The nose of an underwater vehicle holds a float of bonded blocks. This block fills one side of it and takes one of the float's two hold-down screws. The same piece serves port and starboard: 24 a year.

Datum: the screw's axis, where it meets the top edge of a 10 mm frame plate. x runs aft, z up.

- The screw is M5. A steel sleeve round it, 8 mm across and 65 mm long, stands on the plate under a 15 mm washer. It is driven from above.
- The inner side is bonded to a flat block 33 mm inboard of the screw.
- The aft end is bonded to another block at x = 65.
- 66 mm out from the inner block, the fairing's inside passes through (x, z) = (-175, 0), (-156, 90), (-114, 170), (-47, 234), (41, 279) and (65, 284).
- Give as much lift as fits, down to 300 m. The whole float pulls each screw with 80 N.

Lift at 300 m calls for closed-cell subsea foam; at 250 kg/m³ it floats and still stands the pressure. The block is a 66 mm slice with six straight edges, four of which follow the fairing up to 14 mm inside it. A saw cuts that without a mould, and the slice works on either side.

It holds about 3.0 litres, so it lifts 3.0 × (1.025 - 0.25) = 2.3 kg.

The screw stands in the middle of the thickness. An 8.5 mm hole clears the sleeve, and a 20 mm well, milled from the top, ends 65 mm above the plate, level with the sleeve's end. The washer therefore bears on steel and the foam is not crushed by the screw. The well also lets a long key reach the head.

The part in build123d (millimetres):

```python
"""Temple foam, drawn flat: x runs aft, y up and z through the thickness. The brief's datum lies at (240, 650, 33)."""

from typing import NamedTuple
from build123d import *

STBD = (0, 1, 0)
PORT = (0, -1, 0)
UP = (0, 0, 1)
CLEARANCE = {2: 2.4, 3: 3.4, 4: 4.5, 5: 5.5, 6: 6.6, 8: 9, 10: 11, 12: 13.5}
DRILL_POINT = 0.3  # 118 degrees, times the diameter
SUNK_HEAD = 2.24  # ISO 10642, times the thread
FRAME_HALF = 90
FRAME_T = 10
FRAME_TOP = 650
NOSE_FOAM_W = 124
FOAM_STRIPS = {  # other blocks: section, and x of both ends; only the forward end of the cheek foam, which is bonded on behind this block, is used here
    "Side foam": ([(0, -112), (30, -112), (66, -76), (66, 76), (30, 112), (0, 112)], (2425, 2765)),
    "Arm foam": ([(0, 31), (66, 31), (66, 76), (22, 120), (0, 120)], (2020, 2410)),
    "Sleeve foam": ([(0, -110), (10, -110), (48, -72), (48, 72), (41, 79), (0, 38)], (2425, 2725)),
    "Cheek foam": ([(-10, -170), (-3, -170), (68, -76), (68, 55), (23, 100), (-10, 100)], (305, 544))}
FLOAT_END_X, FLOAT_SCREW_X, FLOAT_SEAT_Z, FLOAT_SEAT_D, FLOAT_SEAT_L = FOAM_STRIPS["Cheek foam"][1][0], 240, 715, 20, 190
TEMPLE_FOAM = [(68, FRAME_TOP), (FLOAT_END_X, FRAME_TOP), (FLOAT_END_X, 926), (222, 890), (140, 820), (88, 740)]
TEMPLE_FOAM_W = 2 * FRAME_HALF + FRAME_T - NOSE_FOAM_W


class Bore(NamedTuple):
    """A round hole; depth is that of the full diameter."""

    at: tuple
    along: tuple
    d: float
    depth: float
    tap: float = 0
    tap_depth: float = 0
    pitch: float = 0
    sink: float = 0
    ream: float = 0
    flat: bool = False


def clear(m, at, along, depth, sunk=False):
    return Bore(at, along, CLEARANCE[m], depth + 1, sink=SUNK_HEAD * m * sunk)


def facing(at, way, x_dir=None):
    return Location(Plane(origin=at, x_dir=x_dir, z_dir=way))


def drill(bores):
    tools = []
    for b in bores:
        r = (b.ream or b.d) / 2
        mouth = b.tap / 2 or r
        wall = [(b.sink / 2 + 0.5, -0.5), (mouth, b.sink / 2 - mouth)] if b.sink else [(mouth, -0.5)]
        wall += [(mouth, b.tap_depth), (r, b.tap_depth)] if b.tap else []
        floor = [(r, b.depth), *([(b.d / 2, b.depth)] if b.ream else []), (0, b.depth + (0 if b.flat else DRILL_POINT * b.d))]
        half = Face(Wire.make_polygon([(u, 0, w) for u, w in [(0, -0.5), *wall, *floor]]))
        tools.append(Solid.revolve(half, 360, Axis.Z).moved(facing(b.at, b.along)))
    add(tools, mode=Mode.SUBTRACT)


def outline(points, plane=Plane.XY):
    """A polygon; a third number chamfers that corner, or rounds it if negative."""
    with BuildSketch(plane) as sketch:
        corners = [p[:2] for p in points]
        area = sum(a[0] * b[1] - a[1] * b[0] for a, b in zip(corners, corners[1:] + corners[:1]))
        Polygon(*(corners if area > 0 else corners[::-1]), align=None)
        for u, v, size in (p for p in points if len(p) > 2):
            corner = sketch.vertices().sort_by_distance((u, v))[0]
            chamfer(corner, size) if size > 0 else fillet(corner, -size)
    return sketch.sketch


FLOAT_SLEEVE = (8, 5.3, FLOAT_SEAT_Z - FRAME_TOP)
FLOAT_SCREW = clear(5, (FLOAT_SCREW_X, FRAME_TOP, TEMPLE_FOAM_W / 2), STBD, FLOAT_SLEEVE[2])._replace(d=FLOAT_SLEEVE[0] + 0.5)
FLOAT_SEAT = Bore((FLOAT_SCREW_X, FLOAT_SEAT_Z + FLOAT_SEAT_L, TEMPLE_FOAM_W / 2), PORT, FLOAT_SEAT_D, FLOAT_SEAT_L, flat=True)
sketch = outline(TEMPLE_FOAM)
thickness = TEMPLE_FOAM_W
bores = [FLOAT_SEAT, FLOAT_SCREW]

with BuildPart() as piece:
    extrude(sketch, thickness, dir=UP)
    if bores:
        drill(bores)

result = piece.part
```
